Four of these per robot, 1,200 a year, hold the end cap of a guard over two servo motors.

- One end: an aluminium plate, 15 mm thick, with an M8 thread right through.
- Other end: the cap, 3 mm sheet with a 6.6 mm hole, its inner face 196 mm from the plate.
- The guard's shell fills the length between plate and cap and takes sideways knocks.
- Someone may lean on the cap with 500 N, shared by the four.
- The cap comes off for service; the stay must remain in place when its screw is undone. That screw, an M6 x 10, is set with threadlocker.
- Some stays are in view, and factory air gets at them.

Since the shell takes the side loads, the stay is a spacer and a tie. Its share of 500 N is 125 N, under 1 MPa on a 14 mm bar. The ends set the diameter: 14 mm leaves 4 mm of wall round an M6 thread and a good shoulder round the M8.

It is turned from free-machining 303 stainless bar, which needs no paint.

The body is 196 mm long. In front of it an M8 stud reaches 13 mm, inside the plate's 15. A 2 mm undercut at its root lets the shoulder seat flat. The far end is tapped M6, 14 mm deep, for the cap's screw.

A round bar gives a spanner no hold, so a 4 mm hole crosses it 26 mm from the cap's end. A tommy bar there seats the shoulder, but tightness alone can't be trusted to hold the stay: a 4 mm bar of S355 starts to bend at about 355 x 6.3 = 2,200 N mm, or 2.2 N m, and the cap's screw is locked in its thread. So the M8 stud must be set with the same threadlocker, over an activator, since between stainless steel and aluminium it cures slowly and weakly without one. Its grip goes with the diameter squared times the length of thread: 8² x 11 = 704 for the stud against 6² x 7 = 252 for the screw, so the screw gives way first and the stay stays put.

CAD program (build123d, mm):

```python
"""Guard stay."""

import math
from collections import namedtuple
from build123d import *

X, Y, Z = Vector(1, 0, 0), Vector(0, 1, 0), Vector(0, 0, 1)
PITCH = {3: 0.5, 4: 0.7, 5: 0.8, 6: 1, 8: 1.25, 10: 1.5, 12: 1.75, 13.16: 1.337, 16: 2, 20: 2.5}
CLEAR = {3: 3.4, 4: 4.5, 5: 5.5, 6: 6.6, 8: 9, 10: 11, 12: 13.5, 16: 17.5, 20: 22}
COUNTERSINK = 2.24  # ISO 10642: the head across, in diameters
LEAD_IN = 0.8
Bore = namedtuple("Bore", "name floor d height rough kind", defaults=(0, "clear"))  # kind: clear, fit or face
Flat = namedtuple("Flat", "name floor length width height cutter")
Holes = namedtuple("Holes", "name mouth points d depth kind sink", defaults=("through", None))
Turned = namedtuple("Turned", "start outside inside groove cone flare", defaults=((), None, None, None))  # steps of (diameter, up to z); cone, flare: radial, long


def at(origin, up=Z, along=None):
    """A work plane."""
    return Plane(origin, along or (Y if abs(Vector(up).X) > 0.999 else X), up)


GUARD_L = 196
STAY = Turned(-13, [(8, -2), (6.2, 0), (14, GUARD_L)])
STAY_CUTS = [Holes("cap screw", at((0, 0, GUARD_L)), [(0, 0)], 6, 14, "tap"), Holes("hole for a tommy bar", at((0, 7, GUARD_L - 26), Y), [(0, 0)], 4, 14)]


def outline(points):
    """A face through corners (x, y), or (x, y, radius) where one is rounded."""
    corners, edges = [], []
    for k, point in enumerate(points):
        before, here, after = (Vector(*p[:2]) for p in (points[k - 1], point, points[(k + 1) % len(points)]))
        a, b = (before - here).normalized(), (after - here).normalized()
        if len(point) == 2:
            corners.append([here])
            continue
        half, radius = math.radians(a.get_angle(b)) / 2, point[2]
        corners.append([here + a * (radius / math.tan(half)), here + (a + b).normalized() * (radius / math.sin(half) - radius), here + b * (radius / math.tan(half))])
    for corner, following in zip(corners, corners[1:] + corners[:1]):
        if len(corner) == 3:
            edges.append(Edge.make_three_point_arc(*corner))
        edges.append(Edge.make_line(corner[-1], following[0]))
    return Face(Wire(edges))


def spun(points, plane=Plane.XY, angle=360):
    """A half section (r, z) revolved about the plane's z; a sector lies evenly about its x."""
    return plane.location * Solid.revolve(Plane.XZ * outline(points), angle, Axis.Z).rotate(Axis.Z, -angle / 2)


def oblong(x0, x1, y0, y1, radius):
    return [(x0, y0, radius), (x1, y0, radius), (x1, y1, radius), (x0, y1, radius)]


def turned_lines(piece, edge=0.5):
    """Outer and inner line (r, z) of a turned piece, with a lead-in on every free edge."""
    def line(steps, way):
        points, low = [], piece.start
        for k, (d, high) in enumerate(steps):
            for z, other, inward in ((low, k - 1, 1), (high, k + 1, -1)):
                free = (d - steps[other][0]) * way / 2 if 0 <= other < len(steps) else 1
                cut = min(edge, (high - low) / 3) if free > edge and d else 0
                points += [(d / 2 - way * cut, z), (d / 2, z + inward * cut)][::inward] if cut else [(d / 2, z)]
            low = high
        return points
    end = piece.outside[-1][1]
    outer, inner = line(piece.outside, 1), line(piece.inside, -1) or [(0, piece.start), (0, end)]
    if piece.cone:
        outer[:2] = [(outer[1][0] - piece.cone[0], piece.start), (outer[1][0], piece.start + piece.cone[1])]
    if piece.flare:
        r, (wider, length) = inner[1][0], piece.flare
        inner = [(r + wider, piece.start), (r, piece.start + length), (r, end - length), (r + wider, end)]
    return outer, inner


def half_section(piece, edge=0.5):
    outer, inner = turned_lines(piece, edge)
    return Plane.XZ * outline(outer + inner[::-1])


def tap_drill(size):
    return round(size - PITCH[size], 1)


def countersink(holes):
    return round(COUNTERSINK * next(size for size, clear in CLEAR.items() if clear == holes.d), 2)


def hole_section(holes):
    r, depth = holes.d / 2, holes.depth
    if holes.kind == "tap":
        core, floor = tap_drill(holes.d) / 2, depth + 2 * PITCH[holes.d]
        return [(0, 0), (0, -floor), (core, -floor), (core, -depth), (r, -depth), (r, 0)]
    if holes.kind == "ream":
        return [(0, 0), (0, -depth - 1), (r - 0.1, -depth - 1), (r - 0.1, -depth), (r, -depth), (r, 0)]
    mouth = [(r, -holes.sink[1]), (holes.sink[0] / 2, -holes.sink[1]), (holes.sink[0] / 2, 0)] if holes.sink else [(r, 0)]
    if "countersunk" in holes.kind:
        mouth = [(r, r - countersink(holes) / 2), (countersink(holes) / 2, 0)]
    return [(0, 0), (0, -depth), (r, -depth), *mouth]


def machine(cuts):
    """Takes seats, flats and holes out of the piece that is being built."""
    for cut in cuts:
        if isinstance(cut, Flat):
            shape = oblong(-cut.length / 2, cut.length / 2, -cut.width / 2, cut.width / 2, cut.cutter / 2)
            extrude(cut.floor * outline(shape), cut.height, dir=cut.floor.z_dir, mode=Mode.SUBTRACT)
        elif isinstance(cut, Bore):
            r, h = cut.d / 2, cut.height
            mouth = [(r, h - LEAD_IN), (r + LEAD_IN, h)] if cut.kind == "fit" else [(r, h)]
            add(spun([(0, 0), (r, 0), *mouth, (0, h)], cut.floor), mode=Mode.SUBTRACT)
    holes = [cut.mouth.location * Pos(x, y) * spun(hole_section(cut)) for cut in cuts if isinstance(cut, Holes) for x, y in cut.points]
    if holes:
        add(holes, mode=Mode.SUBTRACT)


def groove_ring(groove):
    floor, clear = groove.d / 2, groove.land - groove.d / 2
    return spun([(floor, groove.low), (clear, groove.low), (clear, groove.low + groove.width), (floor, groove.low + groove.width)])


piece = STAY
cuts = STAY_CUTS
edge = 0.5

with BuildPart() as part:
    revolve(half_section(piece, edge))
    if piece.groove:
        add(groove_ring(piece.groove), mode=Mode.SUBTRACT)
    machine(cuts)

result = part.part
```
